An alternator on a petrol mower should run at 4,200 to 4,600 rpm, driven by an XPA wedge belt from a pulley of 125 mm datum diameter at 2,800 rpm. This part sits on the alternator's 15 mm shaft, which extends 19 mm beyond its shoulder and has a 5 mm key and an M6 thread in its end. The belt's middle plane lies 10 mm from the shoulder. Full output takes about 4.5 N m. The part must come out downward past an edge 46 mm from its axis. Dust from dry grass gets in; 1,000 a year.

The speeds settle the diameter: 125 x 2,800 / 80 gives 4,375 rpm, so the datum diameter is 80 mm. Over its rim the pulley measures 85.6 mm and passes the edge with 3 mm to spare.

A pulley this small takes a 34 degree groove, because the belt's flanks close up as it bends. The groove is 13.8 mm deep.

At 20 mm wide, the groove's middle falls 10 mm from the shoulder, and the hub stands 1 mm past the shaft's end, so a washer and screw can clamp it. The torque is light: 4.5 N m at 7.5 mm radius is 600 N on the key. Plain S235 is enough.

It is turned from solid, with groove and reamed bore in one set-up so that the belt runs true. The keyway is broached, and the part is zinc plated.

The model, in CadQuery:

```python
"""Alternator pulley. Origin: on its axis, in the belt's middle plane; the shaft's shoulder lies at z = 10."""

import math
import cadquery as cq

BELT_DATUM_W = 11
BELT_PITCH_H = 2.8
PULLEY_W = 20
ALTERNATOR_PULLEY = 80
GROOVE_DEPTH = 13.8
ALTERNATOR_SHAFT, ALTERNATOR_KEY = 15, (5, 5, 16, 3, 2.3)


def groove(datum):
    """Width at the rim, depth and angle of an SPA groove, ISO 4183."""
    angle = 34 if datum <= 118 else 38
    return BELT_DATUM_W + 2 * BELT_PITCH_H * math.tan(math.radians(angle / 2)), GROOVE_DEPTH, angle


datum = ALTERNATOR_PULLEY
bore = ALTERNATOR_SHAFT
key = ALTERNATOR_KEY

width, depth, angle = groove(datum)
rim, side = datum / 2 + BELT_PITCH_H, PULLEY_W / 2
half = [
    (bore / 2, side - 0.5),
    (bore / 2 + 0.5, side),
    (rim - 0.5, side),
    (rim, side - 0.5),
    (rim, width / 2),
    (rim - depth, width / 2 - depth * math.tan(math.radians(angle / 2))),
]

wheel = (
    cq.Workplane("XZ")
    .polyline(half + [(r, -z) for r, z in half[::-1]])
    .close()
    .revolve(360, (0, 0, 0), (0, 1, 0))
)
keyway = cq.Workplane("XY").box(bore / 2 + key[4], key[0], 2 * PULLEY_W, centered=(False, True, True))

result = wheel.cut(keyway)
```
